Each of the six track wheels on a 140 kg slope mower turns on two sealed 6005 bearings (25 × 47 × 12 mm), whose outer faces lie 30 mm either side of the wheel's middle. The wheel sits between two fixed steel flanges with 82.5 mm between their inner faces, on a stationary 17 mm axle whose end screws draw the flanges inward. Design the piece between axle and bearings. It must hold the inner rings apart, keep the wheel central, and stay in the wheel when the axle is pulled out in the field. On a hump one wheel may carry 690 N, and on a side slope there is thrust along the axle as well. Mud and water are normal. With six to a mower, 3,000 are used a year.

A plain spacer between the bearings would drop out of line when the axle is pulled, and the axle wouldn't go back in until someone had fished it straight. I make one sleeve that runs right through both and is pressed into them, so wheel, bearings and sleeve come off as a unit.

It is turned from 11SMnPb30 bar, which cuts quickly at 3,000 a year and is loaded lightly here. The middle is a collar 29 mm across and 36 mm long. Each inner ring is pressed against one end of it, which puts the bearings' outer faces at 30 mm from the middle. The seats are 25.01 mm, a light press fit.

The overall length is 81.9 mm, 0.6 mm less than the gap, so the wheel drops in easily. The axle screws then pull the flanges against the sleeve's ends. The 17.5 mm bore slides over the axle, and 0.5 mm chamfers lead the bearings on.

The part in CadQuery (millimetres):

```python
"""Wheel sleeve. Both bearings are pressed on against its collar, so that it stays in the wheel; its ends lie against the carrier's flanges."""

import cadquery as cq

MID = 4.76
EDGE = 0.5  # lead-in chamfer of turned pieces
BEARING_BORE = 25
BEARING_W = 12
BEARING_OUT = 30  # the bearings' outer faces from the wheel's middle: far apart, to bear the track's side thrust
AXLE_HOLE = 17.5
CARRIER_W = 92
JOURNAL_D, COLLAR_D = BEARING_BORE + 0.01, 29  # the wheel sleeve's seats are k5
WHEEL_SLEEVE_L = CARRIER_W - 2 * MID - 0.6  # play to go between the bent flanges, which the axle screws draw in

collar = cq.Workplane("XY").cylinder(2 * (BEARING_OUT - BEARING_W), COLLAR_D / 2)

result = (
    cq.Workplane("XY")
    .cylinder(WHEEL_SLEEVE_L, JOURNAL_D / 2)
    .union(collar)
    .faces(">Z")
    .workplane(origin=(0, 0, 0))
    .hole(AXLE_HOLE)
    .faces("<Z or >Z")
    .edges()
    .chamfer(EDGE)
)
```
